Here is the hard link between cable and contact housing in a mains connector. Depths are from the connector's front face, earth side up.

- Housing neck: 26.4 x 18.2 mm from 26.5 to 32 mm, with a groove 2 mm wide and 0.9 mm deep at its front across both long faces. Two blind holes open at 32 mm, 9.3 mm either side and 2.6 mm above centre, 3.6 mm across and 29 mm deep. Fill them.
- Three cavity covers, 12.8 x 7.8 mm, reach back from 32 to 34 mm: two are centred 6.5 mm either side and 4 mm below centre, the earth's 4 mm above it. Three PVC cores, 4 mm, leave them at the same heights: the lower two 3.05 mm either side, the earth's 3.45 mm left of centre, seen from the front. They curve into an 11 mm jacket that starts at 45.5 mm; its fillers stand 3 mm out of it.
- A soft body goes over it: 32.4 x 24 mm to 37 mm, a waist of 20 x 17.6 mm at 48 mm, a heel to 59 mm, then 16.7 mm round. Leave it 1 mm of wall or more.

Cable pull 133 N, service up to 90 °C, flame-retardant, 50,000 a year.

Flame-retardant PP is stiff enough for the pull, and its melt is cool enough to flow round PVC cores. It is insert-moulded.

A cuff, 28.8 x 20.6 mm, wraps the neck from 26.5 to 35.5 mm and fills its grooves. They carry the pull at about 133 / (2 x 0.9 x 25) = 3.0 MPa. The plastic also runs into the housing's two holes as long dowels.

Behind the cuff the block is 24 mm wide and 15 mm high, and narrows to 15 mm wide. That follows the waist and leaves the soft body 1.3 mm at its thinnest there. A 13.4 mm sleeve runs on to 57.5 mm, so 12 mm of jacket is held.

At 38 mm deep, recesses 2.6 mm wide cut the flanks on both faces. They thin the block and key the soft body. A small pocket on the earth's side does the same.

The part in FreeCAD (millimetres):

```python
"""Connector inner mould."""

from math import cos, radians, sin, tan

import FreeCAD as App
import Part
from FreeCAD import Vector

HARD_DRAFT, SOFT_DRAFT = 0.5, 1
POLE_PITCH, EARTH_OFFSET = 13, 8
CABLE_D, CORE_D, LAY_R = 11, 4, 2.35
STRIPPED = 1
STRAIGHT = 0.4
FILLER_L = 3
STRIP = 0.8
NOTCH_L = 1.5
BARREL_L = 4
WIRE_LIFT = 1.05
BOX_END = 24
FOLD_R = 2 * STRIP
LEAF_W = 5.8
BOX_W = LEAF_W + 2 * (FOLD_R + STRIP)
FLOOR_X = STRIP - BOX_W / 2  # from a pole's middle to the inside of its contact's crimp tail
WIRE_X = FLOOR_X + WIRE_LIFT
CONN_CRIMP_Y = BOX_END + NOTCH_L
FACE_T, FLANGE_END = 3, 26.5
NOSE_END = 32
NECK_W, NECK_H, NECK_R, NECK_GROOVE, NECK_GROOVE_L = 26.4, 18.2, 2, 0.9, 2
DOWEL_X, DOWEL_Z, DOWEL_D = 9.3, 2.6, 3.6
COVER_T = 2
COVER_END = NOSE_END + COVER_T
CORE_W, SLEEVE_D, CORE_EDGE_R, RECESS_W, RECESS_PITCH, RECESS_X = 24, 13.4, 2, 2.6, 5.2, 6.4
CUFF_W, CUFF_H, CUFF_R, CUFF_END = 28.8, 20.6, 3, 35.5
CONN_CORE = dict(plan=[(CORE_W / 2, 38, 4), (7.5, 44, 6), (7.5, 56, 3)], height=15, front=NOSE_END, sleeve=57.5, rows=(38, 1), pocket=(3, 36, 40.5))
CONN_END = 59
POLES = [(-POLE_PITCH / 2, -EARTH_OFFSET / 2), (POLE_PITCH / 2, -EARTH_OFFSET / 2), (0, EARTH_OFFSET / 2)]
WIRE_SIDES = [-1, 1, 1]  # the left pole is turned round
LAY = [210, -30, 90]
CONN = dict(crimp=CONN_CRIMP_Y, bend=COVER_END + STRAIGHT, jacket=45.5, end=CONN_END)

ORIGIN, X_AXIS, Y_AXIS, Z_AXIS = Vector(0, 0, 0), Vector(1, 0, 0), Vector(0, 1, 0), Vector(0, 0, 1)


def rod(d, y0, y1):
    return Part.makeCylinder(d / 2, y1 - y0, Vector(0, y0, 0), Y_AXIS)


def outline(half, inset, z):
    """A wire from the corners of its right half, drawn in by the inset."""
    corners = half + [(-x, y, r) for x, y, r in half[::-1]]
    points = [Vector(x, y, z) for x, y, r in corners]
    bends = []
    for i, (x, y, r) in enumerate(corners):
        before = (points[i] - points[i - 1]).normalize()
        after = (points[(i + 1) % len(points)] - points[i]).normalize()
        inward = Z_AXIS.cross(before + after)
        corner = points[i] + inward * (inset / (1 + before.dot(after)))
        if not r:
            bends.append([corner])
            continue
        # outer corners get tighter as the outline shrinks, inner corners get wider
        r = r - inset if before.cross(after).z > 0 else r + inset
        turn = before.getAngle(after) / 2
        middle = (after - before).normalize() * (r / cos(turn) - r)
        bends.append([corner - before * (r * tan(turn)), corner + middle, corner + after * (r * tan(turn))])
    edges = []
    for i, bend in enumerate(bends):
        edges.append(Part.LineSegment(bends[i - 1][-1], bend[0]).toShape())
        if len(bend) == 3:
            edges.append(Part.Arc(*bend).toShape())
    return Part.Wire(edges)


def drafted(half, height, taper):
    top = outline(half, height * tan(radians(taper)), height)
    return Part.makeLoft([outline(half, 0, 0), top], True, True)


def slot(x, y, length, width, height, angle=0):
    """A slot that widens upwards from the parting plane."""
    a = (length - width) / 2
    wires = []
    for z in (0, height):
        r = width / 2 + z * tan(radians(SOFT_DRAFT))
        wires.append(
            Part.Wire(
                [
                    Part.Arc(Vector(a, -r, z), Vector(a + r, 0, z), Vector(a, r, z)).toShape(),
                    Part.LineSegment(Vector(a, r, z), Vector(-a, r, z)).toShape(),
                    Part.Arc(Vector(-a, r, z), Vector(-a - r, 0, z), Vector(-a, -r, z)).toShape(),
                    Part.LineSegment(Vector(-a, -r, z), Vector(a, -r, z)).toShape(),
                ]
            )
        )
    return Part.makeLoft(wires, True, True).rotated(ORIGIN, Z_AXIS, angle).translated(Vector(x, y, 0))


def neck_form():
    """The inner mould locks round this grooved neck."""
    half = [(NECK_W / 2, -NECK_H / 2, NECK_R), (NECK_W / 2, NECK_H / 2, NECK_R)]
    neck = drafted(half, NOSE_END - FLANGE_END, HARD_DRAFT)
    neck = neck.rotated(ORIGIN, X_AXIS, -90).translated(Vector(0, FLANGE_END, 0))
    for s in (1, -1):
        corner = Vector(-CUFF_W / 2, FLANGE_END, s * NECK_H / 2 - NECK_GROOVE)
        neck = neck.cut(Part.makeBox(CUFF_W, NECK_GROOVE_L, 2 * NECK_GROOVE, corner))
    return neck


def dowels():
    """The coring of the nose's thick corners, which the inner mould fills."""
    length = NOSE_END - FACE_T
    tip_r = DOWEL_D / 2 - length * tan(radians(HARD_DRAFT))
    return [
        Part.makeCone(DOWEL_D / 2, tip_r, length, Vector(x, NOSE_END, DOWEL_Z), Vector(0, -1, 0))
        for x in (DOWEL_X, -DOWEL_X)
    ]


def in_jacket(k, y):
    return Vector(LAY_R * cos(radians(LAY[k])), y, LAY_R * sin(radians(LAY[k])))


def lead(k, crimp, bend, jacket, end):
    """Pole k's core in one end: straight from its crimp, in two arcs into the jacket, and on to the end of the heel."""
    x, z = POLES[k][0] + WIRE_SIDES[k] * WIRE_X, POLES[k][1]
    start, turn = (Vector(x, y, z) for y in (crimp + BARREL_L + STRIPPED, bend))
    entry = in_jacket(k, jacket)
    middle = (turn + entry) * 0.5
    chord = middle - turn
    # halfway along the first arc, which leaves the turn along Y
    way = (chord + Y_AXIS * chord.Length) * (0.5 / (1 + chord.y / chord.Length))
    path = Part.Wire(
        [
            Part.LineSegment(start, turn).toShape(),
            Part.Arc(turn, turn + way, middle).toShape(),
            Part.Arc(middle, entry - way, entry).toShape(),
            Part.LineSegment(entry, in_jacket(k, end)).toShape(),
        ]
    )
    profile = Part.Wire([Part.Circle(start, Y_AXIS, CORE_D / 2).toShape()])
    return path.makePipeShell([profile], True, False)


def brick(plan, front, height):
    """A drafted block with rounded edges and a square front."""
    half = drafted([(plan[0][0], front - 1, 0), *plan], height / 2, SOFT_DRAFT)
    rim = [e for e in half.Edges if e.CenterOfMass.z > height / 2 - 1e-4 and e.CenterOfMass.y > front]
    half = half.makeFillet(CORE_EDGE_R, rim)
    block = half.fuse(half.mirror(ORIGIN, Z_AXIS))
    return block.cut(Part.makeBox(2 * CUFF_W, 2, 2 * CUFF_H, Vector(-CUFF_W, front - 2, -CUFF_H)))


def recesses(first, start, count, height):
    return Part.makeCompound(
        [
            slot(s * (RECESS_X + CORE_W / 2), first + i * RECESS_PITCH, CORE_W, RECESS_W, height)
            for i in range(start, count)
            for s in (1, -1)
        ]
    )


def core_form(plan, height, front, sleeve, rows, pocket):
    first, count = rows
    form = brick(plan, front, height).fuse(rod(SLEEVE_D, plan[-1][1] - CORE_EDGE_R, sleeve))
    # recesses core out the flanks and key the body; the cuff fills the earth's side's front row again, and that side also has a pocket
    form = form.cut(recesses(first, -1, count, height))
    form = form.cut(recesses(first, 0, count, height).mirror(ORIGIN, Z_AXIS))
    return form.cut(slot(pocket[0], sum(pocket[1:]) / 2, pocket[2] - pocket[1], RECESS_W, height, 90))


# The connector's inner mould has a cuff round the nose's neck, and dowels in its coring.
core = core_form(**CONN_CORE).fuse(brick([(CUFF_W / 2, CUFF_END, CUFF_R)], FLANGE_END, CUFF_H))

# The room that the nose, the covers and the cable take.
core = core.cut(neck_form())
for x, z in POLES:  # the melt also fills the 0.2 mm play between the covers, which is not drawn
    corner = Vector(x - POLE_PITCH / 2, NOSE_END, z - EARTH_OFFSET / 2)
    core = core.cut(Part.makeBox(POLE_PITCH, COVER_T, EARTH_OFFSET, corner))
core = core.cut(rod(CABLE_D, CONN["jacket"], CONN["end"]))
core = core.cut(rod(2 * LAY_R, CONN["jacket"] - FILLER_L, CONN["jacket"]))
for k in range(3):
    core = core.cut(lead(k, **CONN))

result = core.fuse(dowels()).removeSplitter()
Part.show(result)
```
